- Friction pad of a drag brake that keeps a hand-swung lifting arm from drifting. It must drag with at least 35 Nm and no more than 55.
- It rubs on a fixed steel spindle, 110 mm in diameter, upright, which turns up to 159° either way relative to the pad.
- It slides in a radial bore of 35 mm in the hub. The bore's inner end is 68 mm from the spindle's axis, and a cover plate closes it at 86 mm.
- Pressed by six disc springs, 25 mm outside and 10 mm high as fitted, giving 2.7 kN, with a 4 mm thrust disc and an adjusting bolt behind them. Springs and thrust disc have to fit inside the plate; the bolt is screwed through it.
- Runs dry, between two seals. 200 a year.

At 55 mm radius, 2.7 kN gives 37 Nm with a friction of 0.25 and 52 Nm with 0.35. Phenolic laminate on dry steel lies in that range and doesn't score the spindle.

There are only 31 mm between spindle and cover plate, and the bore begins 13 mm out. With springs and thrust disc stacked behind it, a solid pad would stand only 4 mm deep in the bore. So the pad is a cup: springs and thrust disc sit in a pocket 25.5 mm wide and 17 mm deep, over a 12 mm floor. The walls, 4.6 mm thick, still guide it in the bore. From the spindle's surface it reaches 29 mm outward, 2 mm short of the plate.

It is turned from rod to 34.8 mm, and its face is then milled hollow to the spindle's radius. That spreads the force over the whole face, about 2.8 MPa, and keeps the pad from turning in its bore.

The model, in build123d:

```python
"""Shoulder pad. A cup for the disc springs, open toward +z. z = 0 is on the spindle's surface, in the middle of the hollowed face; the spindle's axis lies along x, at z = -55."""

import math
from build123d import *

SHAFT_PRESS = 0.02
SHOULDER_BEARING = (110, 150, 25, 20)  # taper roller bearing 32922 on the spindle: bore, outside, width, width of its outer ring
LOWER_CONE_Z = 20
UPPER_CONE_Z = 152
LOWER_CUP_Z = LOWER_CONE_Z + SHOULDER_BEARING[2]
SPINDLE_SEATS = [(SHOULDER_BEARING[0] + SHAFT_PRESS, LOWER_CONE_Z, LOWER_CUP_Z), (SHOULDER_BEARING[0] - 0.02, LOWER_CUP_Z, UPPER_CONE_Z - 2)]  # two lengths of the spindle: diameter, lower end, upper end; the pad rubs on the second
PAD_BORE, PAD_L, PAD_FLOOR = 35, 29, 12  # the pad is hollowed to the spindle and bears with 3 MPa
DISC_STACK = (12.2, 25, 10)  # six disc springs in series, 12.3 free, 2.7 kN at this height
CUT = Mode.SUBTRACT


def outline(*corners, plane=Plane.XY):
    """A sketch through corners (x, y), or (x, y, radius) where the corner is rounded."""
    with BuildSketch() as sketch:
        Polygon(*[c[:2] for c in corners], align=None)
        for x, y, radius in (c for c in corners if len(c) == 3):
            fillet(sketch.vertices().sort_by_distance((x, y, 0))[0], radius)
    return plane * sketch.sketch


def section(*corners):
    """The half section of a turned piece through (diameter, z), or (diameter, z, chamfer)."""
    points, drawn = [Vector(c[0] / 2, c[1]) for c in corners], []
    for k, (corner, point) in enumerate(zip(corners, points)):
        beside = (points[k - 1], points[(k + 1) % len(points)])
        drawn += [point + (other - point).normalized() * corner[2] for other in beside] if len(corner) == 3 else [point]
    return outline(*[(p.X, p.Y) for p in drawn], plane=Plane.XZ)


PAD_D, PAD_POCKET, DRAG_R = PAD_BORE - 0.2, DISC_STACK[1] + 0.5, SPINDLE_SEATS[1][0] / 2
PAD_TIP = round(math.sqrt(DRAG_R ** 2 - PAD_D ** 2 / 4) - DRAG_R, 1)


def shoulder_pad_blank():
    with BuildPart() as blank:
        revolve(section((0, PAD_TIP), (PAD_D, PAD_TIP), (PAD_D, PAD_L, 0.5), (PAD_POCKET, PAD_L, 0.5), (PAD_POCKET, PAD_FLOOR), (0, PAD_FLOOR)), Axis.Z)
    return blank.part


with BuildPart() as pad:
    add(shoulder_pad_blank())
    with Locations(Location((0, 0, -DRAG_R), (0, 90, 0))):
        Cylinder(DRAG_R, 2 * PAD_D, mode=CUT)

result = pad.part
```
